A welding torch hangs beside a robot's tool flange, on a clutch that gives way in a crash. Design the piece between clutch and torch. After a torch change the wire tip must come back to the same place.

Datum: the flange's axis and face; z points away from the robot.

- Clutch plate: face at z 50, 62 across; spigot 24.96 × 4; four M5 threads on a 36 circle, from the x axis; a 4 mm pin, 5 high, at x 26.
- Torch: an insulating bush 34 across. Its axis passes through x 143, z 83 and leans 15° back towards the flange's axis. On the robot's side the bush has a collar 46 across, whose shoulder lies 11 from that point along the axis.
- A 5 mm pin, 22 from the torch's axis on the flange side and parallel to it, keys the bush: it enters a notch 10 deep in the collar's shoulder.
- The torch set weighs 1.1 kg. The clutch yields at 15 N m.
- Spatter and heat nearby.
- Changed with one hand tool. 400 a year.

The clutch keeps the moment in a crash to about 15 N m, so stiffness and a repeatable grip matter more than strength. It is milled from a 6061 block, 52 wide, with its side view cut in one set-up. The torch bore follows on an angle plate at 15°.

A 25 mm recess and a reamed hole for the 4 mm pin place it on the clutch. Four M5 screws sit in counterbores, 32 mm above the clutch's face.

The jaw is 22 thick with a 34 mm bore, slit 2 mm wide on the outer side. One M6 screw, 28 mm from the torch's axis, closes it, so a single key frees the torch. The bush's collar stops against the jaw's face on the robot's side, which sets the torch's depth. The 5 mm pin is pressed in, stands 8 mm out of that face and lets the bush enter one way only.

The weakest section lies beside the bore, 18 mm of metal in all and 22 thick: 15,000 / (18 × 22² / 6) = 10 MPa. The block is tumbled.

The model, in CadQuery:

```python
"""Torch holder."""

import math
import cadquery as cq

CLEAR = {3: 3.4, 4: 4.5, 5: 5.5, 6: 6.6, 8: 9, 10: 11, 12: 13.5, 16: 17.5}
TIGHT = 0.03
BOND = 0.02  # play of the clutch's pin in its reamed hole


def polar(r, degrees):
    return r * math.cos(math.radians(degrees)), r * math.sin(math.radians(degrees))


def tangent(a, b):
    """The outward normal, in degrees, of the line that runs from circle a to circle b."""
    return math.degrees(math.atan2(b[1] - a[1], b[0] - a[0]) - math.acos((a[2] - b[2]) / math.dist(a[:2], b[:2])))


def outline(circles, plane="XY"):
    """The closed band laid anticlockwise round circles (x, y, radius); a negative radius is a hollow."""

    def on(c, angle):
        x, y = polar(c[2], angle)
        return c[0] + x, c[1] + y

    band = cq.Workplane(plane)
    for k, circle in enumerate(circles):
        after = circles[(k + 1) % len(circles)]
        come, go = tangent(circles[k - 1], circle), tangent(circle, after)
        turn = (go - come) % 360 - (360 if circle[2] < 0 else 0)
        start = on(circle, come)
        band = band.lineTo(*start) if k else band.moveTo(*start)
        band = band.threePointArc(on(circle, come + turn / 2), on(circle, go))
    return band.close()


TOOL_RECESS = 25
CLUTCH_LENGTH, HOLDER_TOP, HOLDER_SEAT, HOLDER_WIDE, HOLDER_JAW, HOLDER_SLIT, TORCH_LEAN = 50, 96, 82, 52, 11, 2, 15
LEAN_COS, LEAN_SIN = polar(1, TORCH_LEAN)
TORCH = cq.Plane(origin=(143, 0, 83), xDir=(LEAN_COS, 0, LEAN_SIN), normal=(-LEAN_SIN, 0, LEAN_COS))
BUSH_D = 34
CLUTCH_PCD = 36
CLUTCH_PIN = (26, 4)
TORCH_PIN = (5, 20)
TORCH_PIN_AT = -22


def on_jaw(x, z, r):
    at = TORCH.toWorldCoords((x, 0, z))
    return at.x, at.z, r


HOLDER_SIDE = [
    (-23, CLUTCH_LENGTH + 4, 4),
    (74, CLUTCH_LENGTH + 4, 4),
    on_jaw(-52, -HOLDER_JAW - 11, -11),
    on_jaw(38, 3 - HOLDER_JAW, 3),
    on_jaw(38, HOLDER_JAW - 3, 3),
    on_jaw(-58, HOLDER_JAW + 11, -11),
    (52, HOLDER_TOP - 8, 8),
    (-17, HOLDER_TOP - 10, 10),
]

holder = outline(HOLDER_SIDE, "XZ").extrude(HOLDER_WIDE / 2, both=True)
holder = holder.cut(cq.Workplane(TORCH).center(30, 0).box(40, HOLDER_SLIT, 30))

# clutch recess
r, lead = TOOL_RECESS / 2, 0.5
holder = holder.cut(
    cq.Workplane("XZ", origin=(0, 0, CLUTCH_LENGTH))
    .polyline([(0, 0), (r + lead, 0), (r, lead), (r, 5), (0, 5)])
    .close()
    .revolve(360, (0, 0), (0, 1))
)

# clutch pin
holder = holder.cut(
    cq.Workplane("XY", origin=(CLUTCH_PIN[0], 0, CLUTCH_LENGTH))
    .circle((CLUTCH_PIN[1] + BOND) / 2)
    .extrude(6)
)

# screw holes and screw seats
holder = (
    holder.copyWorkplane(cq.Workplane("XY", origin=(0, 0, HOLDER_TOP)))
    .polarArray(CLUTCH_PCD / 2, 0, 360, 4)
    .cboreHole(CLEAR[5], 10, HOLDER_TOP - HOLDER_SEAT)
)

# torch pin
jaw_top = cq.Workplane(TORCH).workplane(offset=HOLDER_JAW)
holder = holder.cut(
    jaw_top.pushPoints([(TORCH_PIN_AT, 0)])
    .circle((TORCH_PIN[0] - TIGHT) / 2)
    .extrude(-2 * HOLDER_JAW)
)

# torch bore
holder = holder.cut(
    cq.Workplane(TORCH)
    .workplane(offset=HOLDER_JAW)
    .circle(BUSH_D / 2)
    .extrude(-(2 * HOLDER_JAW + 1))
)

# pinch screw hole
cheek = (HOLDER_WIDE - HOLDER_SLIT) / 2
holder = holder.cut(
    cq.Workplane("XZ", origin=TORCH.toWorldCoords((28, HOLDER_WIDE / 2, 0)).toTuple())
    .circle(CLEAR[6] / 2)
    .extrude(cheek)
)

# pinch thread
holder = holder.cut(
    cq.Workplane("XZ", origin=TORCH.toWorldCoords((28, -HOLDER_WIDE / 2, 0)).toTuple())
    .circle(6 / 2)
    .extrude(-cheek)
)

result = holder
```
